- Holds the top of one landing leg under a drone's centre plate.
- Datum: where the leg's axis meets the plate's underside; x points outward.
- The plate is flat, 2.5 mm thick, and open to screws from above.
- The leg is an 18 mm tube that leans outward by 20° on its way down. It must come out for service.
- A cover surrounds the place. At plate level its window reaches 22.9 mm inward, 13.9 mm outward and 18.9 mm to each side. Round the leg it opens 27 mm outward.
- Worst load: 384 N upward at the leg's foot, 137 mm outward and 376 mm below the datum.
- Outdoors, with rain and farm chemicals.
- Make 8,000 a year.

A slanted barrel under a level flange would need several milling set-ups. At 8,000 a year a die does it in one shot, in A380, drawn along the leg so that no slide is needed. Bore and screw holes are finished in a jig, and the outside is painted.

The barrel runs 38 mm down the leg. Its 18.2 mm bore stops at a shoulder 7 mm below the datum, so the tube's end carries the thrust and 31 mm of socket takes the bending. An M4 cross screw, 27 mm down, runs through a thickened rib and keeps the leg in.

The flange is 5.5 mm thick and has four M3 threads. The foot load tips it about its outer edge, 11 mm out: 384 N x 126 mm = 48 N·m. Two screws stand 17 mm inward for the longest lever, and each takes about 0.73 kN, a third of what a stainless M3 bears.

The part in build123d (millimetres):

```python
"""Leg socket. The origin is the datum, but z runs up along the leg, so the level flange lies tilted by 20 degrees."""

import math
from collections import namedtuple
from build123d import *

COARSE = {3: 0.5, 4: 0.7, 5: 0.8}  # ISO 261 pitches
CLEARANCE = {3: 3.4, 4: 4.5, 5: 5.5}  # ISO 273 medium holes
SLIDE_PLAY = 0.2
LEG_D = 18
SPLAY = 20
SOCKET_D, SOCKET_L, SOCKET_FLOOR, SOCKET_SCREW_AT, SOCKET_RIB, FLANGE_T = 25, 38, 7, 27, 15.5, 5.5
SOCKET_FLANGE = (-22, 11, 18)  # inward, outward, half width
SOCKET_SCREWS = ((-17, -10), (-17, 10), (-1, -14.3), (-1, 14.3))
Hole = namedtuple("Hole", "at along d depth thread ream", defaults=(0, False))  # thread: its tapped depth
UP = (0, 0, 1)
CUT = Mode.SUBTRACT


def sin(a):
    return math.sin(math.radians(a))


def cos(a):
    return math.cos(math.radians(a))


def tan(a):
    return math.tan(math.radians(a))


def rod(d, a, b, d2=None):
    """A round bar from a to b; a cone if it ends at d2."""
    way = Vector(b) - Vector(a)
    foot = Plane(a, z_dir=way)
    return Solid.make_cone(d / 2, d2 / 2, way.length, foot) if d2 not in (None, d) else Solid.make_cylinder(d / 2, way.length, foot)


def boss(d, x, y, z0, z1, draft=0):
    """An upright pin, d across at z0, that narrows toward z1 by the draft."""
    return rod(d, (x, y, z0), (x, y, z1), d - 2 * abs(z1 - z0) * tan(draft))


def slab(x0, x1, y0, y1, z0, z1):
    return Solid.make_box(x1 - x0, y1 - y0, z1 - z0, Plane((x0, y0, z0)))


def turned(points):
    """The solid that a list of (r, z) sweeps about Z."""
    return Solid.revolve(Face(Wire.make_polygon([(r, 0, z) for r, z in points])), 360, Axis.Z)


def rounded(corners, inset=0, z=0):
    """The outline through (x, y, radius), anticlockwise, moved in by inset."""
    edges, ends = [], []
    for a, b, c in zip(corners[-1:] + corners, corners, corners[1:] + corners[:1]):
        u, v = Vector(b[0] - a[0], b[1] - a[1]).normalized(), Vector(c[0] - b[0], c[1] - b[1]).normalized()
        turn = math.atan2(u.cross(v).Z, u.dot(v))
        inward = Vector(-u.Y - v.Y, u.X + v.X).normalized()
        point = Vector(b[0], b[1], z) + inward * (inset / math.cos(turn / 2))
        r = max(b[2] - inset * math.copysign(1, turn), 0.3) if b[2] else 0
        reach = r * math.tan(abs(turn) / 2)
        ends.append((point - u * reach, point + inward * math.copysign(r / math.cos(turn / 2) - r, turn), point + v * reach))
    for (start, middle, end), following in zip(ends, ends[1:] + ends[:1]):
        if (end - start).length > 1e-6:
            edges.append(Edge.make_three_point_arc(start, middle, end))
        edges.append(Edge.make_line(end, following[0]))
    return Wire(edges)


def oblong(x0, x1, y0, y1, r):
    return [(x0, y0, r), (x1, y0, r), (x1, y1, r), (x0, y1, r)]


def drafted(corners, z0, z1, draft=0, inset=0):
    """A prism on a rounded outline that narrows from z0 toward z1 by the draft."""
    if not draft:
        return Solid.extrude(Face(rounded(corners, inset, z0)), (0, 0, z1 - z0))
    return Solid.make_loft([rounded(corners, inset, z0), rounded(corners, inset + abs(z1 - z0) * tan(draft), z1)], ruled=True)


def drill(holes):
    """Drills, reams and taps the piece in hand."""
    for hole in holes:
        r, core = hole.d / 2, (hole.d - COARSE[hole.d] if hole.thread else hole.d) / 2
        side = [(r, 0), (r, hole.thread), (core, hole.thread)] if 0 < hole.thread < hole.depth else [(r, 0)]
        last = side[-1][0]
        add(Plane(hole.at, z_dir=hole.along) * turned([(0, 0), *side, (last, hole.depth), (0, hole.depth + last * tan(31))]), mode=CUT)


LEVEL = Rot(0, SPLAY, 0)  # the horizontal, seen from a leg
PLUMB = (-sin(SPLAY), 0, -cos(SPLAY))
LEG_SOCKET_HOLES = [*(Hole(tuple((LEVEL * Pos(x, y, 0)).position), PLUMB, 3, 10, 8) for x, y in SOCKET_SCREWS),
                    Hole((0, 0, -SOCKET_L), UP, LEG_D + SLIDE_PLAY, SOCKET_L - SOCKET_FLOOR, ream=True),
                    Hole((0, SOCKET_RIB, -SOCKET_SCREW_AT), (0, -1, 0), CLEARANCE[4], 9), Hole((0, 0, -SOCKET_SCREW_AT), (0, -1, 0), 4, SOCKET_RIB + 2, SOCKET_RIB + 2)]


def under_level(depth=60):
    """All that lies up to depth below the horizontal through a leg's origin."""
    return LEVEL * slab(-80, 80, -80, 80, -depth, 0)


def leaning(x0, x1, half, r, thick):
    """A horizontal flange whose sides run along the leg, with draft."""
    return drafted(oblong(x0 * cos(SPLAY), x1 * cos(SPLAY), -half, half, r), 20, -20, 1, -20 * tan(1)) & under_level(thick)


blank = False

with BuildPart() as socket:
    add(boss(SOCKET_D + 0.6, 0, 0, 6, -SOCKET_L, 0.8))
    add(drafted(oblong(-4, 4, -SOCKET_RIB, SOCKET_RIB, 1.5), 6, -SOCKET_L + 4, 0.8))
    add(under_level(), mode=Mode.INTERSECT)
    add(leaning(*SOCKET_FLANGE, 3, FLANGE_T))
    add(boss(LEG_D - 0.6, 0, 0, -SOCKET_L, 6, 1.6), mode=CUT)
    if not blank:
        drill(LEG_SOCKET_HOLES)

result = socket.part
```
